Each jaw of a felling head is held shut by a cylinder while the knife tries to prise it open. A pin joins the cylinder's rod to the jaw.

- The rod's eye is 30 mm wide and sits in the middle, with 2 mm free on each side.
- Beyond that, the jaw bears the pin over 28 mm on each side. Over its outer faces the jaw measures 90 mm, and rolled plate may make it slightly more.
- Bores will be made to suit the pin. Dry bushes 30 mm wide come for 25, 30 and 35 mm pins; they stand 140 MPa while swinging.
- The load reaches 124.7 kN, while the joint swings.
- It must come out in the field without a press.
- Wet and dirty surroundings; 120 a year.

The bush picks the diameter. On a 30 mm pin it would see 124,700 / (30 x 30) = 139 MPa, right at its limit. At 35 mm it sees 119.

Bending comes next: 124.7 kN x (30 + 4 x 2 + 2 x 28) / 8 = 1,465 N m, which makes 350 MPa. That calls for 42CrMo4, which yields at about 650 in the bar of over 40 mm that the head needs. Shear is only 65 MPa.

The pin is turned, induction-hardened where it bears, ground and zinc-plated, to end 0.05 mm under size so that it slides in by hand. The zinc is there against rust, which would seize the pin in the jaw; the pin is baked after plating, since hydrogen can crack hardened steel. A head of 42 mm stops it at one end and a circlip in a 33 mm groove at the other, so pliers are enough to free it.

I allow 92 mm under the head for thick plates, and 2.5 mm more before the circlip. A shim picked at assembly takes up what is left.

The part in OpenSCAD (millimetres):

```openscad
// Jaw rod pin.

$fn = 96;

PLAY = 0.05;  // comes off every pin
CLIP_PLAY = 2.5;
JAW_T = 20;
JAW_GAP = 50;
JAW_H = JAW_GAP + 2 * JAW_T;
JAW_RAM_PIN = 35;

// A circlip after DIN 471.
clip_shaft = JAW_RAM_PIN;
clip_groove = 33;
clip_t = 1.5;

PIN_HEAD_RIM = 7;
PIN_HEAD_H = 4;
JAW_PIN_TAIL = 8.5;
JAW_GRIP = JAW_H + 2;  // leaves room for thick plates; CLIP_PLAY is added to it

d = clip_shaft - PLAY;
head = clip_shaft + PIN_HEAD_RIM;
slot = clip_t + 0.1;
tip = -JAW_GRIP - JAW_PIN_TAIL;

// Half of a turned piece, from points [diameter, z].
module half_section(points) {
    polygon([for (p = points) [p[0] / 2, p[1]]]);
}

function groove(rim, floor_d, z, width) =
    [[rim, z], [floor_d, z], [floor_d, z + width], [rim, z + width]];

rotate_extrude()
    half_section(concat(
        [[0, tip], [d - 2, tip], [d, tip + 1]],
        groove(d, clip_groove, -JAW_GRIP - CLIP_PLAY - slot, slot),
        [[d, 0], [head, 0], [head, PIN_HEAD_H - 1],
         [head - 2, PIN_HEAD_H], [0, PIN_HEAD_H]]
    ));
```
